An easel's back leg swings from the rear of its frame, where an upright mast and a level rail cross. This part carries the hinge and ties that crossing together.

Datum: the centre of the crossing, on the flat back face.
- The mast is 30 mm wide and 18 mm thick; the rail is 27 mm high, half lapped into it. The long edges of both are rounded to 3 mm.
- The hinge axis is level, 21 mm behind the face, on an M5 bolt.
- The leg is 30 mm wide and 18 mm thick. Its head reaches 18.4 mm from the axis, and it swings from parallel to the mast out to 40 degrees.
- A slider comes down the mast from above, so stay within 55 mm of the centre.
- Worst load at the axis: 560 N toward the frame together with 270 N up the mast.
- The lap must not open.

Yearly need: 10,000, indoors, at low cost.

Wooden ears this short would split along the grain, so I use 2 mm mild steel, bent to a U with a long base. At this volume a progressive die makes it in one pass; tumbling takes off the burrs and zinc keeps off rust.

The ears stand 30.8 mm apart, giving the leg 0.8 mm of play. The base lies on the face, so its upper side is 19 mm from the axis and the leg's head clears it by at least 0.6 mm.

The base runs 96 mm along the mast. At 22 mm wide it is narrower than the flat between the bends, so it leaves the U without touching them. Two staggered screws above the rail and two below bridge the lap, and a fifth goes through it.

The upward load tips the bracket with 270 N x 21 mm = 5.7 N m. The rail's flat ends 10.5 mm from the centre, where its rounded edge begins, so the 560 N pressing on the rail resists with 560 x 10.5 = 5.9 N m. The margin is very small, so this needs a test.

CAD program (FreeCAD, mm):

```python
"""Pivot bracket."""

import FreeCAD as App
import Part
from FreeCAD import Vector

W = 30
BOLT_HOLE = 5.5
PLATE_HOLE = 4
PIVOT_BACK = 21  # pivot bolt behind the frame's back
SHEET, BEND_R = 2, 2  # pivot bracket
PLATE_L, PLATE_W = 96, 22
PLATE_STAGGER, PLATE_NEAR, PLATE_FAR = 4.5, 25, 41  # two screws above the rail, two below and one through the lap
EAR_GAP, EAR_W, EAR_H = W + 0.8, 36, 30
EAR_R, PLATE_R, PLATE_ROOT_R = 14, 5, 1.5
PLATE_SCREWS = [(0, 0)] + [(side * x, side * y) for side in (-1, 1) for x, y in ((PLATE_STAGGER, PLATE_NEAR), (-PLATE_STAGGER, PLATE_FAR))]

X, Y, Z = Vector(1, 0, 0), Vector(0, 1, 0), Vector(0, 0, 1)


def edges_along(shape, axis):
    return [e for e in shape.Edges if isinstance(e.Curve, Part.Line) and abs(e.Curve.Direction.dot(axis)) > 0.999]


channel = Part.makeBox(EAR_GAP + 2 * SHEET, EAR_W, EAR_H, Vector(-EAR_GAP / 2 - SHEET, -EAR_W / 2, 0))
channel = channel.makeFillet(BEND_R + SHEET, [e for e in edges_along(channel, Y) if e.CenterOfMass.z < 0.01])
inside = Part.makeBox(EAR_GAP, EAR_W, EAR_H, Vector(-EAR_GAP / 2, -EAR_W / 2, SHEET))
inside = inside.makeFillet(BEND_R, [e for e in edges_along(inside, Y) if e.CenterOfMass.z < SHEET + 0.01])
channel = channel.cut(inside)
channel = channel.makeFillet(EAR_R, [e for e in edges_along(channel, X) if e.CenterOfMass.z > EAR_H - 0.01])

plate = Part.makeBox(PLATE_W, PLATE_L, SHEET, Vector(-PLATE_W / 2, -PLATE_L / 2, 0))
plate = plate.makeFillet(PLATE_R, edges_along(plate, Z))

bracket = channel.fuse(plate).removeSplitter()
roots = [
    e
    for e in edges_along(bracket, Z)
    if abs(e.CenterOfMass.x) < PLATE_W / 2 + 1 and abs(e.CenterOfMass.y) < EAR_W / 2 + 1
]
bracket = bracket.makeFillet(PLATE_ROOT_R, roots)

screw_holes = [Part.makeCylinder(PLATE_HOLE / 2, SHEET, Vector(x, y, 0)) for x, y in PLATE_SCREWS]
pivot_hole = Part.makeCylinder(BOLT_HOLE / 2, 2 * EAR_GAP, Vector(-EAR_GAP, 0, PIVOT_BACK), X)

result = bracket.cut(screw_holes).cut(pivot_hole)
Part.show(result)
```
